We need a lid for the tilt drive of a microscope's head. It also carries one of the two bearings of the tilt shaft, so it is a working part.

Datum is the tilt axis, x forward and z up. The drive lies in a pocket of a cast arm, about 119 x 52 mm, which runs from the knob's axis at (-78, 46) to round the tilt axis. The lid's seat is 67 mm from the head's middle plane, and the head's side moves past at 60 mm. The bearing is a wrapped bush, 23 mm outside and 6 mm long, on the tilt axis. Two 4 mm dowels stand in the arm at (-29.8, 32.2) and (23.2, 12.2). The seat is the floor of a recess of about 138 x 70 mm, 6 mm deep, and has three M4 threads at (-59.7, 56.0), (18.5, -18.3) and (-1.6, 28.3).

Head weight and drive together load the bush with up to 1.1 kN across the axis. The lid comes off for greasing. 500 a year.

There are 7 mm between the seat and the head, so the lid is 6 mm thick and leaves 1 mm. That is also just the length of the bush.

The 1.1 kN must go into the arm without shifting the bush, or the tilt shaft would bind. The two dowels do this. They are 57 mm apart, in reamed holes of 4.02 mm. The bush lies 20 mm off the line between them and nearer to one, which may have to take 1.2 kN, or 96 MPa in shear. A steel pin bears that easily. The three M4 screws only hold the lid down. They are countersunk, because a raised head would touch the microscope.

The outline follows the pocket with a rim for screws and dowels, about 137 x 69 mm.

Bush bore and dowel holes need true positions to each other, so the lid is milled from 6061-T6 plate and all holes are made in the same clamping. A sheet cut by laser would need the same reaming afterwards. It is tumbled and painted, as it shows beside the head.

The part in FreeCAD (millimetres):

```python
"""Gear lid. The tilt axis is at x = -10, z = 43; y = 0 is the head's middle plane, and the head lies toward +y."""

import math
import FreeCAD as App
import Part
from FreeCAD import Vector

TILT_AT = (-10, 43)
LEAD_IN = 0.5
CLEARANCE = {4: 4.5}
PY = Vector(0, 1, 0)


def bends(corners, y):
    """Lines and arcs through corners (x, z, radius) of a side view at y."""
    points, runs, edges = [Vector(c[0], y, c[1]) for c in corners], [], []
    for k, (corner, at) in enumerate(zip(corners, points)):
        back, on = (points[k - 1] - at).normalize(), (points[(k + 1) % len(points)] - at).normalize()
        half = back.getAngle(on) / 2
        reach, rise = corner[2] / math.tan(half), corner[2] / math.sin(half) - corner[2]
        runs.append((at + back * reach, at + (back + on).normalize() * rise, at + on * reach))
    for k, (start, middle, end) in enumerate(runs):
        edges.append(Part.Arc(start, middle, end).toShape())
        following = runs[(k + 1) % len(runs)][0]
        if (following - end).Length > 1e-6:
            edges.append(Part.LineSegment(end, following).toShape())
    return Part.Wire(edges)


def hole(shape, at, d, depth, mouth):
    """Cut a hole toward -y, with a 90 degree countersink of diameter mouth."""
    shape = shape.cut(Part.makeCylinder(d / 2, depth, at, -PY))
    return shape.cut(Part.makeCone(mouth / 2, 0, mouth / 2, at, -PY))


TILT_INNER = -61
TILT_KNOB_AT = (-88, 89)
LEVER_ARM = 22
GEAR_PLANE = -76
GEAR_LID = -67
KNOB_TO_HUB = Vector(TILT_AT[0] - TILT_KNOB_AT[0], TILT_AT[1] - TILT_KNOB_AT[1], 0)
SCREW_REACH = math.sqrt(KNOB_TO_HUB.Length**2 - LEVER_ARM**2)
SCREW_HEADING = math.degrees(math.atan2(KNOB_TO_HUB.y, KNOB_TO_HUB.x) - math.asin(LEVER_ARM / KNOB_TO_HUB.Length))
SCREW_PLACE = App.Placement(Vector(TILT_KNOB_AT[0], GEAR_PLANE, TILT_KNOB_AT[1]), App.Rotation(PY, -SCREW_HEADING))  # x along the screw, from the apex of the mitre gears
TILT_BUSHES = ((20, 23, 6), (12, 14, 6))
GEAR_DOWEL_D = 4
LID_SCREW_D = 4


def along_screw(*corners):
    """Corners (along the screw, toward the hub) in the side view."""
    placed = []
    for s, t, *r in corners:
        p = SCREW_PLACE.multVec(Vector(s, 0, t))
        placed.append((p.x, p.z, *r))
    return placed


GEAR_LID_SIDE = along_screw((-16, -16, 10), (SCREW_REACH + 12, -12.2, 12), (SCREW_REACH + 35, 8, 24), (SCREW_REACH + 28, 54, 28), (SCREW_REACH - 20, 53, 16), (SCREW_REACH - 36, 34, 30), (-16, 22, 10))
GEAR_LID_SCREWS = along_screw((6, 20), (SCREW_REACH + 26, 22), (SCREW_REACH - 21, 41))
LID_DOWELS = along_screw((44, 24), (SCREW_REACH + 8, 47))  # they keep the two bushes in line

thickness = TILT_INNER - GEAR_LID
lid = Part.Face(bends(GEAR_LID_SIDE, TILT_INNER)).extrude(PY * -thickness)

bush_d = TILT_BUSHES[0][1]
lid = hole(lid, Vector(TILT_AT[0], TILT_INNER, TILT_AT[1]), bush_d, 7, bush_d + 2 * LEAD_IN)
for x, z in LID_DOWELS:
    dowel_d = GEAR_DOWEL_D + 0.02
    lid = hole(lid, Vector(x, TILT_INNER, z), dowel_d, 7, dowel_d + 2 * LEAD_IN)
for x, z in GEAR_LID_SCREWS:
    lid = hole(lid, Vector(x, TILT_INNER, z), CLEARANCE[LID_SCREW_D], thickness + 0.5, 2.24 * LID_SCREW_D + 0.1)

result = lid
Part.show(result)
```
